- In a flip clock, holds the top flap of two drums upright until its turn to fall. The hour flap leaves its finger at 50 minutes, and a separate leaf spring, the holdback, keeps it up until the hour.
- Datum: the drums' common axle, clock upright.
- Flaps pivot on a 12.5 mm radius and are 15 mm long. Their edges must be stopped 15.5 mm ahead of the axle and released 15 mm above it.
- The drums' middles are 36.5 mm apart.
- Mounts under a steel crossbar whose lower face is 24.5 mm above the axle and runs from 16.5 to 25.5 mm ahead. The bar has a 2.1 mm hole at each drum's middle, 21 mm ahead.
- The heaviest flap weighs 4.3 mN. A minute flap's edge slides down 1.3 mm before it drops.
- 50,000 a year, in dry rooms.

Both flaps must be released at the same height, so I make both fingers from one strip. It lies flat under the bar and turns down at each drum. One press tool then sets both tips, and a 2 mm rivet beside each finger holds it down.

The fingers are 2.5 mm wide and reach 9.5 mm below the bar, to the release height. The flat strip can bend away from the bar too, over the 3.7 mm between the rivet's head and the finger. Taken as no wider there than the finger, phosphor bronze 0.1 mm thick gives 110,000 x 0.00021/(9.5³/3 + 9.5² x 3.7) = 0.037 N/mm. Even the full weight of two hour flaps, 9 mN, would move a tip only 0.24 mm, and flaps that stand so steeply press with only about a tenth of their weight. A knock during assembly, on the other hand, bends the finger and not the flap.

Bronze needs no plating, which would build up on so thin a leaf. The inside bend radius is 0.4 mm, four thicknesses, so the strip does not crack.

The model, in FreeCAD:

```python
"""Finger spring. The clock lies on its top: the front is +x, its own "up" is -z, and the axle runs along y at AXLE (x, z)."""

import math

import FreeCAD as App
import Part
from FreeCAD import Vector

AXLE = (78, 32)
BAR_Z, BAR_X, BAR_W = 7.5, 99, 9  # BAR_Z: the face that carries the fingers
LEAF = 0.1
LEAF_R = 0.4
FLAP_W = 25.5
MINUTE_EDGE, HOUR_EDGE = -16.5, -5.5  # the edges of the flaps that face each other
MINUTE_Y = MINUTE_EDGE - FLAP_W / 2
HOUR_Y = HOUR_EDGE + FLAP_W / 2
FINGER_X, FINGER_Z = AXLE[0] + 15.5, AXLE[1] - 15  # the hour flap passes from finger to holdback at 50 minutes
BAR_RIVETS = [(BAR_X, MINUTE_Y), (BAR_X, HOUR_Y)]


def finger(y, width=2.5):
    """Sheet bent up from the bar, with inside radius LEAF_R."""
    bend = LEAF_R + LEAF

    def point(x, z):
        return Vector(x, y - width / 2, z)

    def bend_point(radius):
        """Middle of the bend's arc of this radius."""
        d = radius * math.sqrt(0.5)
        return point(FINGER_X + bend - d, BAR_Z + bend - d)

    outer_start = point(FINGER_X + bend, BAR_Z)
    outer_end = point(FINGER_X, BAR_Z + bend)
    inner_start = point(FINGER_X + LEAF, BAR_Z + bend)
    inner_end = point(FINGER_X + bend, BAR_Z + LEAF)
    tip_outer = point(FINGER_X, FINGER_Z)
    tip_inner = point(FINGER_X + LEAF, FINGER_Z)
    bar_bottom = point(BAR_X, BAR_Z)
    bar_top = point(BAR_X, BAR_Z + LEAF)

    outline = [
        Part.LineSegment(bar_bottom, outer_start),
        Part.Arc(outer_start, bend_point(bend), outer_end),
        Part.LineSegment(outer_end, tip_outer),
        Part.LineSegment(tip_outer, tip_inner),
        Part.LineSegment(tip_inner, inner_start),
        Part.Arc(inner_start, bend_point(LEAF_R), inner_end),
        Part.LineSegment(inner_end, bar_top),
        Part.LineSegment(bar_top, bar_bottom),
    ]
    wire = Part.Wire([curve.toShape() for curve in outline])
    return Part.Face(wire).extrude(Vector(0, width, 0))


spring = Part.makeBox(
    BAR_W,
    HOUR_Y - MINUTE_Y + 2 * 3,
    LEAF,
    Vector(BAR_X - BAR_W / 2, MINUTE_Y - 3, BAR_Z),
)
corners = [e for e in spring.Edges if abs(e.tangentAt(e.FirstParameter).z) > 0.9]
spring = spring.makeFillet(1, corners)
spring = spring.multiFuse([finger(y) for y in (MINUTE_Y, HOUR_Y)]).removeSplitter()

rivet_holes = [
    Part.makeCylinder(2.1 / 2, 2 * 1.2, Vector(x, y, BAR_Z - 1.2))
    for x, y in BAR_RIVETS
]

result = spring.cut(rivet_holes)
Part.show(result)
```
